A 40 x 20 mm servo needs a lid for its wiring end, taking up no more than the lowest 3.2 mm of the case, measured from the outer face. The case above ends in a 38.24 x 18.24 mm step that reaches down to 2.5 mm, with a 0.5 mm cord ring round it to be squeezed; four M2 screws at ±17.75 and ±7.75 mm from the middle have heads 3.5 mm across and 1.5 mm high, with a sealing coat under them, that may not stand out; and the motor's end, 16.2 mm across and centred 9.55 mm from the middle, comes down to 2.3 mm, its live terminals to 1.3 mm and their insulated wires to 1.2 mm, over a 0.2 mm insulating film. At the lead's end the step is notched for a rubber grommet, whose bead, 4.1 mm high as moulded and 18.5 to 19.12 mm from the middle, the lid must squeeze to 3.5 mm. It meets dust, splashes and knocks but carries no drive load, must match the machined metal case, and 3,000 are needed a year.

The motor's wires decide this part: they leave 1.2 mm for floor, film and air. A floor of 0.8 mm and the 0.2 mm film keep 0.2 mm clear under the wires and 0.3 mm under the bare terminals. In 6061-T6, milled from flat bar and anodised, so thin a floor is stiff enough for a lid without drive load, and it matches the case.

The tray has round ends, 36.4 x 16.8 mm. A square-ended one would break into the screw recesses, which overlap it in height; the round end leaves 0.7 mm between them. The tray clears the motor's end by 0.3 mm a side, and stops 18.2 mm from the middle, so that flat metal presses the grommet's bead.

The recesses are 1.7 mm deep, so the heads lie 0.2 mm below the face, on 0.8 mm of metal. The screw holes lie inside the cord ring, so the coat under the heads seals them.

A 39 x 19 mm rebate surrounds the case's step and leaves 0.38 mm for the 0.5 mm cord, a squeeze of 24 %. A small chamfer at its mouth leads the ring in.

CAD program (CadQuery, mm):

```python
"""Bottom cover."""

import cadquery as cq

LENGTH = 40
WIDTH = 20
CORNER = 2.25
LOW_SEAM = 3.2
SCREW_X, SCREW_Y = LENGTH / 2 - CORNER, WIDTH / 2 - CORNER
RECESS_R, RECESS_DEPTH, EDGE = 2, 1.7, 0.5
LIP = 0.5
GLAND_H = 0.7
LOW_LEDGE = LOW_SEAM - GLAND_H
SMALL_LEAD_IN = 0.15
TRAY_L = 36.4
TRAY_W = 16.8
TRAY_FLOOR = 0.8
THREAD = {1.6: (0.35, 1.25, 1.8), 2: (0.4, 1.6, 2.1), 3: (0.5, 2.5, 3.4)}
CASE_SCREW = 2


def outline(inset=0.0):
    """The case seen along the output axis."""
    return (
        cq.Sketch()
        .rect(LENGTH - 2 * inset, WIDTH - 2 * inset)
        .vertices()
        .fillet(CORNER - inset)
    )


def recesses():
    """Pockets for the screw heads, open to the sides."""
    return (
        cq.Workplane("XY")
        .rarray(2 * (SCREW_X + RECESS_R), 2 * (SCREW_Y + RECESS_R), 2, 2)
        .rect(4 * RECESS_R, 4 * RECESS_R)
        .extrude(RECESS_DEPTH)
        .edges("|Z")
        .fillet(RECESS_R)
    )


def rebate(ledge, seam):
    """The room inside a lip, with a lead-in for the ring."""
    room = cq.Workplane("XY", origin=(0, 0, ledge)).placeSketch(outline(LIP)).extrude(seam - ledge)
    lead_in = (
        cq.Workplane("XY", origin=(0, 0, seam - SMALL_LEAD_IN))
        .placeSketch(outline(LIP))
        .extrude(SMALL_LEAD_IN, taper=-45)
    )
    return room.union(lead_in)


cover = (
    cq.Workplane("XY")
    .placeSketch(outline())
    .extrude(LOW_SEAM)
    .cut(recesses())
    .faces("<Z")
    .edges()
    .chamfer(EDGE)
)

# rebate for the ring, and a tray for the motor's terminals
tray = (
    cq.Workplane("XY", origin=(0, 0, TRAY_FLOOR))
    .slot2D(TRAY_L, TRAY_W)
    .extrude(LOW_LEDGE - TRAY_FLOOR)
)
screw_holes = (
    cq.Workplane("XY", origin=(0, 0, RECESS_DEPTH))
    .rarray(2 * SCREW_X, 2 * SCREW_Y, 2, 2)
    .circle(THREAD[CASE_SCREW][2] / 2)
    .extrude(LOW_LEDGE - RECESS_DEPTH)
)

result = cover.cut(rebate(LOW_LEDGE, LOW_SEAM)).cut(tray).cut(screw_holes)
```
